The rod joins the piston of a 20 mm air cylinder to a yoke that works two scissor blades. Take its rear end as zero. The piston (6 mm hole, countersunk to 8 mm at the rear) and a magnet carrier together fill the first 12 mm and must stay fixed for life. With the rod fully out, its plain bush ends at 27.6 mm and a rubber rod seal lies just beyond it. The yoke has a through M6 thread from 51 to 61 mm, and its load acts at 53.5 mm. If a blade jams, that load is 188 N along the rod and 300 N sideways. A fitter must be able to turn the rod in the yoke to set the blades. Air is filtered and the hall is dry.

The jam decides the diameter. The side load acts 25.9 mm from the bush, so an 8 mm rod bends at about 155 MPa, below the yield of 304 stainless. A 6 mm rod would reach 365 MPa.

It is turned from bar at both ends, then ground to 7.97 mm to run in the bush and seal. The seal's lip is 7.6 mm across before fitting. If the flats were cut in the full 7.97 mm, the lip would close in over them and then meet the corners of their square steps, which would stand out about 0.2 mm further and could cut it. So the 4 mm that carries the flats is turned down to 6.97 mm, which passes the lip with 0.3 mm to spare all round, and a 0.5 mm chamfer behind it leads the rod into the seal. At the flats' inner end the jam bends the rod at 300 × 10 / 30.7 = 98 MPa, less than at the bush.

At the rear, a 6.02 mm spigot presses into carrier and piston, and its end is riveted into the 8 mm countersink. This needs no nut and can't work loose.

At the front, an M6 end 14 mm long passes right through the yoke. The thread runs out with no relief groove. At its inner end the bending stress is 300 × 4.5 / 10.7 = 126 MPa, and a groove would raise it. Two flats, 6 mm across and 4 mm long, take a spanner for setting the blades.

The model, in CadQuery:

```python
"""Piston rod. Its rear end is riveted over into the piston; before that the spigot is plain and a little longer."""

import cadquery as cq

RUN = 0.03
PRESS_SMALL = 0.02
LEAD = 0.3  # lead-in chamfers and broken edges
THREAD_START = 0.7  # chamfer at the end of an M6 thread
BODY_L = 56
STROKE = 10
BORE_END = 39
PISTON_L = 8
RECESS_DEPTH = 1.5
CARRIER_L = 8
CARRIER_SOCKET = 2.5
ROD_D, ROD_OUT = 8, 19  # it stands out so far when it is in
ROD_M = 6
ROD_END = 14
ROD_FLATS, ROD_FLATS_L, ROD_LEAD = 6, 4, 0.5  # for a 6 mm spanner
SPIGOT_D, RIVET_D = 6, 8
FRONT_BUMPER_T = 1
CARRIER_Z = BORE_END - FRONT_BUMPER_T - CARRIER_L
PISTON_Z = CARRIER_Z - PISTON_L
ROD_Z = PISTON_Z + RECESS_DEPTH
ROD_L = BODY_L + ROD_OUT + STROKE - ROD_Z
SPIGOT_L = CARRIER_Z + CARRIER_L - CARRIER_SOCKET - ROD_Z
ROD_SHOULDER = ROD_L - ROD_END
ROD_FLATS_Z = ROD_SHOULDER - ROD_FLATS_L  # the flats' inner end


def rivet_stock():
    """The length of spigot that fills the rivet head."""
    spigot = (SPIGOT_D + PRESS_SMALL) / 2
    flare = RIVET_D / 2 - spigot
    return (flare**2 * (spigot + flare / 3) + LEAD**2 * (spigot - LEAD / 3)) / spigot**2


riveted = True

shank, spigot = ROD_D - RUN, SPIGOT_D + PRESS_SMALL
land = shank - 2 * ROD_LEAD  # carries the flats, and passes the seal's lip untouched

if riveted:
    rear = [(0, 0), (RIVET_D / 2, 0), (spigot / 2, (RIVET_D - spigot) / 2)]
else:
    end = -rivet_stock()
    rear = [(0, end), (spigot / 2 - LEAD, end), (spigot / 2, end + LEAD)]

profile = rear + [
    (spigot / 2, SPIGOT_L),
    (shank / 2, SPIGOT_L),
    (shank / 2, ROD_FLATS_Z - ROD_LEAD),  # behind the flats, leads it into the seal
    (land / 2, ROD_FLATS_Z),
    (land / 2, ROD_SHOULDER - LEAD),
    (land / 2 - LEAD, ROD_SHOULDER),
    (ROD_M / 2, ROD_SHOULDER),
    (ROD_M / 2, ROD_L - THREAD_START),
    (ROD_M / 2 - THREAD_START, ROD_L),
    (0, ROD_L),
]
rod = cq.Workplane("XZ").polyline(profile).close().revolve(360, (0, 0, 0), (0, 1, 0))

# spanner flats
flats = (
    cq.Workplane("XY", origin=(0, 0, ROD_SHOULDER))
    .rarray(1, ROD_FLATS + ROD_D, 1, 2)
    .rect(ROD_D, ROD_D)
    .extrude(-ROD_FLATS_L)
)

result = rod.cut(flats)
```
